Cover for a steering gear case, and the joint by which the case hangs from the motor; 150 a year. Positions are from the sleeve's axis, angles from the right.

Below: an aluminium case, 210 mm round, with an arm 128 mm wide to 198 left. It has M6 threads on 98 mm radius at 20, 70, 110, 250, 290 and 340 degrees.

Above: a flat flange, 7.5 mm thick, covers the round part as far as 77 left. Its M6 bolts, 16 mm long, come down on 98 mm radius at 50, 90, 130, 230, 270 and 310 degrees. A 139.9 mm spigot on the motor reaches 6.5 mm below the flange and must sit true to the sleeve's bearings, also after refitting.

On the arm a drive block is shifted to set gear play. Its four M6 screws go down into the case, 99 and 184 left, 56 to either side. A 104 mm pinion, 138 left, is lowered in with the cover on.

The joint carries 187 N m of bending.

The lid is a flat plate with many holes, so it is laser-cut from S235 and then drilled. Both faces are ground: the motor's flange and the sliding drive block stand on the upper one, and a wedge would tilt shaft or pinion.

The 140 mm hole takes the motor's spigot with 0.1 mm of play. A laser doesn't cut plate this thick so closely, so the hole is cut undersize and bored. Screws in clearance holes can't place it over the sleeve, so two 6 mm dowels do, at 35 and 220 degrees. Their holes are reamed through lid and case together, once the 140 mm hole is centred on the bearing seat of the empty case, and the pair stays together for life.

At 9.5 mm thick, the lid gives the flange bolts 8.5 mm of steel thread, and they end 1 mm short of the case. The worst carries 187/(4 x 0.063) = 0.74 kN under a push to the left, and 0.8 kN under a diagonal one. The lid's own six screws sit in 6.5 mm deep counterbores, so their heads stay under the flange.

A 106 mm hole lets the pinion down with 1 mm to spare all round, and leaves a 15 mm bridge to the spigot's hole.

CAD program (build123d, mm):

```python
"""Gear lid."""

import math
from build123d import *

DOWN = (Align.CENTER, Align.CENTER, Align.MAX)
CUT = Mode.SUBTRACT


def polar(radius, *angles):
    return [(radius * math.cos(math.radians(a)), radius * math.sin(math.radians(a))) for a in angles]


CLEAR = {3: 3.4, 4: 4.5, 5: 5.5, 6: 6.6, 8: 9}
CBORE = 11
DOWEL = 6
LID_T = 9.5
CENTRING_D = 140
CASE_D = 210
FLANGE_BOLTS = polar(98, 50, 90, 130, 230, 270, 310)
MODULE = 2
RING_TEETH = 88
PINION_TEETH = 50
SERVO_X = -MODULE * (RING_TEETH + PINION_TEETH) / 2
ARM_END, ARM_W, ARM_BLEND, ARM_CORNERS = -198, 128, 12, (2, 16)
LID_SCREWS = polar(98, 20, 70, 110, 250, 290, 340)
LID_DOWELS = polar(98, 35, 220)
LID_SEAT = 6.5
LID_HOLE = 106  # passes the pinion
ADAPTER_SCREWS = [(x, y) for x in (-99, -184) for y in (-56, 56)]


def above(points, z):
    return [Pos(x, y, z) for x, y in points]


def holes(places, d, depth):
    with Locations(*places):
        Cylinder(d / 2, depth, align=DOWN, mode=CUT)


def case_outline():
    with BuildSketch() as outline:
        Circle(CASE_D / 2)
        Rectangle(-ARM_END, ARM_W, align=(Align.MAX, Align.CENTER))
        fillet(outline.vertices().group_by(Axis.X)[1], ARM_BLEND)
        for side, radius in zip((-1, 1), ARM_CORNERS):
            fillet(outline.vertices().sort_by_distance((ARM_END, side * ARM_W / 2))[0], radius)
    return outline.sketch


with BuildPart() as lid:
    extrude(case_outline(), amount=LID_T)
    for points, d in (([(0, 0)], CENTRING_D), ([(SERVO_X, 0)], LID_HOLE), (FLANGE_BOLTS, 6), (LID_DOWELS, DOWEL), (LID_SCREWS, CLEAR[6]), (ADAPTER_SCREWS, CLEAR[6])):
        holes(above(points, LID_T), d, LID_T)
    holes(above(LID_SCREWS, LID_T), CBORE, LID_SEAT)

result = lid.part
```
